Between the door frame and the roof of a dresser's upper case there is a deep band to close, and the cornice is glued to it. Take the middle of the case and the top of the door frame as datum.

The case is 1740 mm wide. The door frame below is 22 mm thick, and the band's face should be flush with it. Behind are the front edges of two 18 mm side panels, centred at ±861 mm, and of two partitions at ±287, each with an 8 mm dowel at height 61. The roof board's edge lies behind at heights 108 to 126.

A bead covers the joint with the door frame up to height 7. The cornice, about 2 kg along the front, starts at 96 and rises past the roof. The room changes from dry to damp, and the paint must not crack. 200 a year.

The paint decides the material. Solid pine 126 mm high would move more than 1 mm over the year, enough to crack the lacquer along the cornice and the bead. Plywood stays still. It is 22 mm thick, to lie flush with the door frame on both faces.

The band covers the full width of 1740 mm and ends at the top of the roof board, so the roof's whole edge is glued to it. Its long edges are hidden; most of each end shows, and is filled and sanded before painting.

Four dowel holes, 8 mm across and 16 mm deep, are bored from behind and leave 6 mm under the face. They locate the band on sides and partitions while the glue sets. At this length it is simply sawn to size and bored in a jig.

The part in FreeCAD (millimetres):

```python
"""Frieze."""

import FreeCAD as App
import Part
from FreeCAD import Vector

BOARD, FRAME_T = 18, 22  # sides, partitions and roof; door frame, and this plywood band flush with it
DOWEL_D = 8
DOWEL_HOLE = 16
HUTCH_W, HUTCH_HEAD = 1740, 1024
ROOF_Z, FRIEZE_DOWEL_Z = 1132, 1085
BAY_W = (HUTCH_W - 4 * BOARD) / 3
PARTITIONS = (-(BAY_W + BOARD) / 2, (BAY_W + BOARD) / 2)
SIDES = (-(HUTCH_W - BOARD) / 2, (HUTCH_W - BOARD) / 2)

frieze = Part.makeBox(
    HUTCH_W, FRAME_T, ROOF_Z + BOARD - HUTCH_HEAD, Vector(-HUTCH_W / 2, 0, 0)
)

dowel_holes = [
    Part.makeCylinder(
        DOWEL_D / 2,
        DOWEL_HOLE,
        Vector(x, FRAME_T, FRIEZE_DOWEL_Z - HUTCH_HEAD),
        Vector(0, -1, 0),
    )
    for x in (*SIDES, *PARTITIONS)
]

result = frieze.cut(dowel_holes)
Part.show(result)
```
